Please design the flooded shell that carries the sideways thruster and the sensors of a survey vehicle. Hull radius 125 mm; x runs forward from its rear joint, the front joint is at x 140.

- Rear: removable covers, 4 thick, lap 20 mm over it. A flat frame bears on it at x −20, with six M4 screws on radius 110 (0, 50, 130, 180, 230 and 310°).
- Front: a nose, 4 thick, laps 20 mm over it. Four M4 skin screws at each lap, 60° above and below level.
- A bracket with 4 kg of sensors, centred 44 mm ahead of it, bolts on at x 160: three M4 at y −52, 0 and 52, 58 below the axis.
- Thruster: shaft across the hull at x 67, 4 below the axis; 92 mm propeller, 25 N both ways. Its foot, 45 × 26 mm, has its sole at x 15, centred 50.5 to starboard, on four M3 screws, 8 above and below the shaft: two square to the sole, 34 to starboard, and two that cross it 61.3 to starboard and lean 12°, heads inboard. Its 5 mm cable leaves the sole 39 to starboard.
- Five 4.5 mm cables pass over the thruster, 28 apart.
- Above them, foam floats of radius 112.5 mm fill the hull from 68 above the axis upward, from x −4 to 176.

Sea water, 20 a year.

A thruster works best in a close round duct, and here the duct can also stiffen the shell. So a cross tunnel of 96 mm bore and 3.5 mm wall runs through the 4 mm skin. It gives the 92 mm propeller about 2 mm all round, and its mouths are rounded by 3 mm.

Tunnel, seats and clips in one hollow piece call for powder printing in PA12, built along the hull's axis and then painted.

The thruster's foot sits in a socket in the tunnel's rear wall, with 5 to 6 mm of nylon under the screw washers.

Both ends step down to spigots of radius 120.7, 0.3 under the covers. The rear one has six bosses, 16 deep, for the frame's inserts. The front one has a beam across it, 12 thick and 42 high, because the sensors' 39 N × 44 mm = 1.7 N m would otherwise hang on a thin ring.

Five snap-in clips on the tunnel hold the cables. Two 3 mm holes, at crown and keel, let air and water out. They are drawn as one bore through the shell, which also scores the tunnel's rear wall, 1 mm deep and 20 mm long. That leaves 2.5 mm there, enough for a wall with water on both sides.

The part in CadQuery (millimetres):

```python
"""Bow section. x counts from the vehicle's tail, so the rear joint (the brief's x 0) is at x 1460; y runs to port and z up from the hull's axis."""

import math
import cadquery as cq

HULL_R = 125
BOW_X = 1460
DOME_X = 1600
SKIN = 4
PLAY = 0.3  # round printed pieces
SPIGOT_L, SPIGOT_R, SPIGOT_BORE_R, BOSS_L = 20, HULL_R - SKIN - PLAY, 113, 16
SKIN_SCREW_ANGLES = (60, 120, 240, 300)
AIR_D, AIR_FROM_END = 3, 15  # air leaves each flooded shell at its crown, water at its keel
FRAME_SCREW_R = 110
FRAME_SCREW_ANGLES = (0, 50, 130, 180, 230, 310)
BOW_FRAME_X = BOW_X - SPIGOT_L
STRUT_ROOT = (39, 35, 75.5, 10)
FOOT, FOOT_Z, FOOT_END = (45, 26, 4), 55.5, 52  # length, width, corner; its middle; its sole, from the shaft
PAD_END, PAD_RIM = 58, 4  # the shell's seat under it
STRUT_SCREWS = ((46, 12, 0.9), (72, 0, 0))  # place along the shaft, lean and depth of each pair's seats: the outer pair's heads lean inboard
STRUT_SCREW_PITCH, STRUT_SEAT_D, STRUT_GRIP = 16, 7.6, PAD_END - FOOT_END
DUCT_Z = 67
DUCT_D = 6
TUNNEL_D, TUNNEL_WALL, TUNNEL_LIP_R, TUNNEL_Z, TUNNEL_TIP_Y = 96, 3.5, 3, -4, -106
TUNNEL_PAD_TOP = TUNNEL_D / 2 - 4  # from the shaft
BOW_TUNNEL_X = 1527
PORT_PITCH = 28
SENSOR_CABLE_D = 4.5
CLIP_R, CLIP = TUNNEL_D / 2 + TUNNEL_WALL + 3.5, (6, 9)  # cable clips on the tunnels: distance from the axis, length and width
CLIPS = [k * PORT_PITCH for k in range(-2, 3)]
SENSOR_X = DOME_X + SPIGOT_L
SENSOR_Z = -30
SENSOR_FOOT = -72
SENSOR_HOLES = [(y, -58) for y in (-52, 0, 52)]
CLEAR = {2.5: 2.9, 3: 3.4, 4: 4.5, 5: 5.5, 6: 6.6}


def about(size, middle=0):
    return middle - size / 2, middle + size / 2


def band(x0, x1, r0, r1):
    """A ring round the hull's axis."""
    profile = cq.Workplane("XZ").polyline([(x0, r0), (x1, r0), (x1, r1), (x0, r1)]).close()
    return profile.revolve(360, (0, 0, 0), (1, 0, 0))


def station(x, way=1):
    """Across the hull at x: y up, z forward (way 1) or aft (way -1)."""
    return cq.Plane(origin=(x, 0, 0), xDir=(0, way, 0), normal=(way, 0, 0))


def placed(body, plane):
    return cq.Workplane(obj=body.val().moved(cq.Location(plane)))


BOW_TUNNEL = cq.Plane(origin=(BOW_TUNNEL_X, TUNNEL_TIP_Y, TUNNEL_Z), xDir=(1, 0, 0), normal=(0, 1, 0))
FRAME_HOLES = [(FRAME_SCREW_R * math.cos(math.radians(angle)), FRAME_SCREW_R * math.sin(math.radians(angle))) for angle in FRAME_SCREW_ANGLES]


def foot_block(grow, bottom, top):
    """The outline of a strut's foot, grown, between two distances from the shaft."""
    return (
        cq.Workplane(cq.Plane(origin=(-bottom, 0, FOOT_Z), xDir=(0, 0, 1), normal=(1, 0, 0)))
        .rect(FOOT[0] + 2 * grow, FOOT[1] + 2 * grow)
        .extrude(bottom - top)
        .edges("|X")
        .fillet(FOOT[2] + grow)
    )


def strut_socket():
    """What a shell leaves free for a strut: the foot's socket, four screw holes and the cable's way"""
    socket = foot_block(PLAY, FOOT_END, STRUT_ROOT[0])
    for z, lean, seat in STRUT_SCREWS:
        a = math.radians(lean)
        outward = cq.Plane(origin=(-PAD_END, 0, z), xDir=(0, 1, 0), normal=(-math.cos(a), 0, math.sin(a)))
        places = [(y, 0) for y in about(STRUT_SCREW_PITCH)]
        under_washers = cq.Workplane(outward).workplane(offset=-seat)
        socket = socket.union(under_washers.pushPoints(places).circle(CLEAR[3] / 2).extrude(-STRUT_GRIP - 1))
        socket = socket.union(under_washers.pushPoints(places).circle(STRUT_SEAT_D / 2).extrude(2))
    duct = (
        cq.Workplane("YZ", origin=(-PAD_END - 1, 0, DUCT_Z))
        .circle((DUCT_D + 0.5) / 2)
        .extrude(PAD_END - FOOT_END + 2)
    )
    return socket.union(duct)


def cable_clip(d):
    """A clip with a seat that a cable presses into from above."""
    fork = (
        cq.Sketch()
        .rect(CLIP[1], CLIP[1])
        .vertices()
        .fillet(0.5)
        .reset()
        .circle(d / 2, mode="s")
        .polygon([(0.36 * d, 0), (0.6 * d, 1.5 * d), (-0.6 * d, 1.5 * d), (-0.36 * d, 0), (0.36 * d, 0)], mode="s")
    )
    return cq.Workplane("YZ", origin=(-CLIP[0] / 2, 0, 0)).placeSketch(fork).extrude(CLIP[0])


def tunnel(shell, body, x, thruster):
    """A cross tunnel through a shell, with the seat of its thruster."""
    across = cq.Plane(origin=(x, 0, TUNNEL_Z), xDir=(1, 0, 1), normal=(0, -1, 0))
    wall = cq.Workplane(across).cylinder(3 * HULL_R, TUNNEL_D / 2 + TUNNEL_WALL).intersect(body)
    shell = shell.union(wall).cut(cq.Workplane(across).cylinder(3 * HULL_R, TUNNEL_D / 2))

    def on_lip(edge):
        p = edge.startPoint()
        return edge.geomType() == "BSPLINE" and math.hypot(p.y, p.z) > HULL_R - 1

    shell = shell.edges().filter(on_lip).fillet(TUNNEL_LIP_R)
    pad = foot_block(PAD_RIM, PAD_END, TUNNEL_PAD_TOP)
    return shell.union(placed(pad, thruster)).cut(placed(strut_socket(), thruster))


def spigot(bosses):
    """The stepped end of a shell, with holes for inserts. z = 0 is its end face"""
    ring = (
        cq.Workplane("XZ")
        .polyline([(SPIGOT_BORE_R, 0), (SPIGOT_R - 1, 0), (SPIGOT_R, -1), (SPIGOT_R, -SPIGOT_L), (HULL_R - 2, -SPIGOT_L),
                   (HULL_R - 2, -SPIGOT_L - 7), (SPIGOT_R - 1, -SPIGOT_L - 7), (SPIGOT_BORE_R, -SPIGOT_L - 2)])
        .close()
        .revolve(360, (0, 0, 0), (0, 1, 0))
    )
    for angle in SKIN_SCREW_ANGLES:
        a = math.radians(angle)
        outward = cq.Plane(origin=(0, 0, -SPIGOT_L / 2), xDir=(0, 0, 1), normal=(math.cos(a), math.sin(a), 0))
        ring = ring.cut(cq.Workplane(outward).workplane(offset=HULL_R - 15).circle(2.5).extrude(15))
    if bosses:
        ring = ring.union(cq.Workplane("XY").pushPoints(FRAME_HOLES).circle(7).extrude(-BOSS_L))
        ring = ring.cut(cq.Workplane("XY").pushPoints(FRAME_HOLES).circle(2.5).extrude(-BOSS_L))
    return ring


rear, front = spigot(True), spigot(False)
inside = band(BOW_X, DOME_X, 0, HULL_R - SKIN / 2)
shell = band(BOW_X, DOME_X, HULL_R - SKIN, HULL_R)
shell = tunnel(shell, inside, BOW_TUNNEL_X, BOW_TUNNEL)

clip = cable_clip(SENSOR_CABLE_D)
for y in CLIPS:
    shell = shell.union(clip.translate((BOW_TUNNEL_X, y, TUNNEL_Z + CLIP_R)))

shell = shell.union(placed(rear, station(BOW_FRAME_X, -1)))
shell = shell.union(placed(front, station(SENSOR_X)))

# beam for the sensor bracket
beam = (
    cq.Workplane(station(SENSOR_X))
    .circle(SPIGOT_BORE_R + 2)
    .extrude(-12)
    .intersect(
        cq.Workplane(station(SENSOR_X))
        .center(0, (SENSOR_Z + SENSOR_FOOT) / 2)
        .rect(2 * HULL_R, SENSOR_Z - SENSOR_FOOT)
        .extrude(-12)
    )
    .cut(cq.Workplane(station(SENSOR_X)).pushPoints(SENSOR_HOLES).circle(2.5).extrude(-12))
)
shell = shell.union(beam)

air_holes = cq.Workplane("XY", origin=(BOW_X + AIR_FROM_END, 0, 0)).cylinder(3 * HULL_R, AIR_D / 2)
result = shell.cut(air_holes)
```
